This is the lower frame of a small ducted quadcopter. It joins four motors, a circuit board, two duct mouldings and the posts of an upper plate. Datum: centre of the top face, nose toward −y, sizes in mm.

- Motors at (±43.5, ±34.5): foot 13.5 across, four M2 threads on a 9 circle, on the x and y directions. Below each, a skid's 4.6 spigot presses in on the axis.
- Hexagon posts, 3.5 across flats, M2, at (±18, 0), (0, ±18), (±12.5, −67.5) and (±8, 55.5). They must not turn when screwed from above.
- Duct screws, M2, at (±66.1, ±11.9), (±70.7, ±61.7) and (±17.3, ±60.7); 2 mm locating pegs, 1.6 long, at (±68.2, ±59.2).
- Receiver, 11 × 16, at (0, 45). The board's USB socket is reached from below.
- Air leaves the propellers downward through the plate.
- Landing: 72 N up at one motor. Carbon cannot be cut.
- 3,000 a year.

The plate must be stiff at the motors yet nearly absent under the propellers. I rout it from 2 mm aluminium 7075-T6 with a 2 mm cutter, and anodise it.

Each motor gets a 14 mm pad on four struts. Three are 2.2 mm wide and run to the duct screws; the fourth, 3.5 mm wide, runs to the middle. With 72 N on one pad, each opposed pair takes about 36 N. The outer strut then sees 18.6 N at 31.5 mm from the pad: 585 N·mm on 1.47 mm³, or 400 MPa. The alloy yields at about 480 MPa, so the margin is thin and a worse crash bends a strut.

Inside corners carry 1.5 mm fillets, which ease the strut roots. Post seats, 3.6 mm wide and 1 mm deep, hold the hexagons by their flats. The 4.5 mm centre holes grip the skids' spigots. The middle is a diamond with an 18 mm window for USB, and an 11 mm shelf carries the receiver.

CAD program (build123d, mm):

```python
"""Base plate. Its underside is z = 0, so the brief's datum, on the top face, lies at z = 2."""

from math import cos, radians, sin, sqrt
from build123d import *

MOTOR_X, MOTOR_Y = 43.5, 34.5
PLATE_T = 2
POST_X, POST_Y = 12.5, -67.5  # camera posts
TAIL_X, TAIL_Y = 8, 55.5  # tail posts
CLEAR_D = 2.2
BOSS_R = 37
LUG_D = 5.6
WAIST_LUG_R = 32
CORNER_LUG_R = 38.5
PEG_R = 35
PEG_BOSS_D = 5
WAIST_AT = 45
END_AT = 225
CORNER_AT = 315
PAD_D, STRUT_W, ARM_W, SHAFT_CLEAR_D = 14, 2.2, 3.5, 4.5
HULL_R, KEEL_W, FORK_Y, FORK_W = 20, 4.5, 42, 4.2  # middle of the plate
SHELF_W, SHELF_Y, HULL_WINDOW, HULL_WINDOW_R = 11, (26, 51), 18, 4  # the shelf carries receiver and battery leads; USB is reached through the window
NOSE_BAR_X, NOSE_BAR_Y, NOSE_BAR_W = 4, -57, 3
ROOT_FILLET = 1.5
POST_SEAT, POST_SEAT_R, POST_SEAT_DEPTH, POST_BOSS_D = (3.6, 4.2), 1.05, 1, 6.8
MOTOR_PCD = 9
BOARD_HOLES = 25.5
BOARD_TURN = 45
CORNERS = [(1, -1), (-1, -1), (1, 1), (-1, 1)]  # front left, front right, rear left, rear right


def polar(r, angle, x=0, y=0):
    return x + r * cos(radians(angle)), y + r * sin(radians(angle))


def by_rotor(r, angle):
    """A point at r and angle from the front left rotor's axis."""
    return polar(r, angle, MOTOR_X, -MOTOR_Y)


def fourfold(point):
    return [(sx * abs(point[0]), sy * abs(point[1])) for sx, sy in CORNERS]


END = by_rotor(BOSS_R, END_AT)
WAIST_LUG, CORNER_LUG = by_rotor(WAIST_LUG_R, WAIST_AT), by_rotor(CORNER_LUG_R, CORNER_AT)
POSTS = [(POST_X, POST_Y), (-POST_X, POST_Y)]
TAIL_POSTS = [(TAIL_X, TAIL_Y), (-TAIL_X, TAIL_Y)]
BOARD_POSTS = [polar(BOARD_HOLES / sqrt(2), a) for a in range(0, 360, 90)]
MOTOR_HOLES = [polar(MOTOR_PCD / 2, a, *m) for m in fourfold((MOTOR_X, MOTOR_Y)) for a in range(0, 360, 90)]
PEGS = fourfold(by_rotor(PEG_R, CORNER_AT))
ALL_POSTS = BOARD_POSTS + POSTS + TAIL_POSTS
LUG_SCREWS = fourfold(END) + fourfold(WAIST_LUG) + fourfold(CORNER_LUG)


def rounded(points, radius):
    """A polygon with round corners."""
    face = Face(Wire.make_polygon(points))
    face = face if face.normal_at().Z > 0 else -face
    return face.fillet_2d(radius, face.vertices())


def bar(a, b, width):
    """A straight strip from a to b."""
    side = Vector(a[1] - b[1], b[0] - a[0]).normalized() * width / 2
    return Face(Wire.make_polygon([Vector(*a) - side, Vector(*b) - side, Vector(*b) + side, Vector(*a) + side]))


motor = (MOTOR_X, -MOTOR_Y)
with BuildPart() as plate:
    with BuildSketch():
        RegularPolygon(HULL_R, 4)
        Rectangle(KEEL_W, 2 * FORK_Y)
        with Locations((0, SHELF_Y[0])):
            RectangleRounded(SHELF_W, SHELF_Y[1] - SHELF_Y[0], ROOT_FILLET, align=(Align.CENTER, Align.MIN))
        for sx, sy in CORNERS:
            place = lambda p: (sx * p[0], -sy * p[1])
            for end in (WAIST_LUG, CORNER_LUG, END):
                add(bar(place(motor), place(end), STRUT_W))
            add(bar(place(motor), place((MOTOR_X - MOTOR_Y + HULL_WINDOW_R, -HULL_WINDOW_R)), ARM_W))
            add(bar(place((0, -FORK_Y)), place(END), FORK_W))
        for sx in (1, -1):  # the horns that carry the camera posts
            add(bar((sx * END[0], END[1]), (sx * POST_X, POST_Y), FORK_W))
            add(rounded([(sx * x, y) for x, y in ((POST_X - 1, POST_Y - 1), END, (POST_X, NOSE_BAR_Y), (NOSE_BAR_X, NOSE_BAR_Y))], 0.5))
        with Locations((0, NOSE_BAR_Y)):
            Rectangle(2 * POST_X, NOSE_BAR_W)
        with Locations(fourfold(motor)):
            Circle(PAD_D / 2)
        with Locations(LUG_SCREWS):
            Circle(LUG_D / 2)
        with Locations(PEGS):
            Circle(PEG_BOSS_D / 2)
        with Locations(ALL_POSTS):
            Circle(POST_BOSS_D / 2)
        offset(amount=ROOT_FILLET)  # out and back again, which leaves a fillet in every inside corner
        offset(amount=-ROOT_FILLET)
        RectangleRounded(HULL_WINDOW, HULL_WINDOW, HULL_WINDOW_R, rotation=BOARD_TURN, mode=Mode.SUBTRACT)
    extrude(amount=PLATE_T)
    with BuildSketch(Plane.XY.offset(PLATE_T)), Locations(ALL_POSTS):
        RectangleRounded(*POST_SEAT, POST_SEAT_R)
    extrude(amount=-POST_SEAT_DEPTH, mode=Mode.SUBTRACT)
    with Locations(Plane.XY.offset(PLATE_T)):
        with Locations(MOTOR_HOLES + LUG_SCREWS + PEGS + ALL_POSTS):
            Hole(CLEAR_D / 2)
        with Locations(fourfold(motor)):
            Hole(SHAFT_CLEAR_D / 2)

result = plate.part
```
